A pull for doors and drawers in a bathroom, five to a cabinet, 50,000 a year.

- It sits on a flat painted face. An M4 countersunk screw comes through from behind and stands 10 mm out of that face, square to it.
- Its foot must cover the screw's 4.5 mm hole and stay within a 40 mm circle round it, clear of a groove in the door.
- It may stand out at most 30 mm.
- Wet, soapy fingers must get behind it.
- Worst load: a child hangs on the drawer by it, 250 N sideways on the head.
- Steam, cleaning agents and daily wiping; the finish must stay bright.

At 50,000 a year a die casting beats turning each knob from bar. Zinc fills thin shapes well, takes nickel plating and holds a tapped thread.

Soapy fingers need an edge to hook on, so a 23 mm rim stands over a 7 mm neck. The knob is 22 mm high, and its stem flares to a 14 mm foot that spreads the screw's clamping force on the paint.

The neck is the weak place. The child's 250 N at the rim, 12 mm above it, bends a ring of 7 mm outside and 4 mm inside: 3,000 Nmm over 30 mm³ is 100 MPa, about half of what cast zinc bears before it yields.

The mould parts at the rim, with two slides round the stem. A tapered pin cores the hole 19 mm deep, on into the thick head; at 3.2 mm across it is slender and will wear. The hole is then drilled and tapped M4 for 11.5 mm, enough for the screw's 10.

CAD program (CadQuery, mm):

```python
"""Knob."""

import cadquery as cq

KNOB_D, KNOB_H, KNOB_RIM_Z, KNOB_FACE_D, KNOB_NECK_D, KNOB_NECK_Z = 23, 22, 18, 15, 7, 6
KNOB_FOOT_D = 14
KNOB_HEAD = [(KNOB_FACE_D / 2, KNOB_H - 0.7, 42), (KNOB_FACE_D / 2 + 0.6, KNOB_H - 1.3, 0), (KNOB_D / 2, KNOB_RIM_Z, 4)]  # r, z, radius of the arc to there
KNOB_STEM = [(KNOB_D / 2 - 0.8, KNOB_RIM_Z - 1.2, 1.5), (KNOB_NECK_D / 2, KNOB_NECK_Z, -15), (KNOB_FOOT_D / 2, 1.5, -4.7), (KNOB_FOOT_D / 2, 0, 0)]
KNOB_THREAD, KNOB_THREAD_L, KNOB_TAP_DRILL, KNOB_DRILL_L = 4, 11.5, 3.3, 13.5
KNOB_CORE_D, KNOB_CORE_TIP, KNOB_CORE_L = 3.2, 2.5, 19  # cored on into the head


def make_knob_casting():
    """A trumpet stem under a round rim and a low, domed face, cored from the foot."""
    profile = cq.Workplane("XZ").moveTo(0, KNOB_H)
    for r, z, radius in [*KNOB_HEAD, *KNOB_STEM]:
        profile = profile.radiusArc((r, z), radius) if radius else profile.lineTo(r, z)
    knob = profile.lineTo(0, 0).close().revolve(360, (0, 0), (0, 1))
    core = cq.Solid.makeCone(KNOB_CORE_D / 2, KNOB_CORE_TIP / 2, KNOB_CORE_L)
    return knob.cut(cq.Workplane(obj=core))


result = (
    make_knob_casting()
    .cut(cq.Workplane("XY").circle(KNOB_THREAD / 2).extrude(KNOB_THREAD_L))
    .cut(cq.Workplane("XY").circle(KNOB_TAP_DRILL / 2).extrude(KNOB_DRILL_L))
)
```
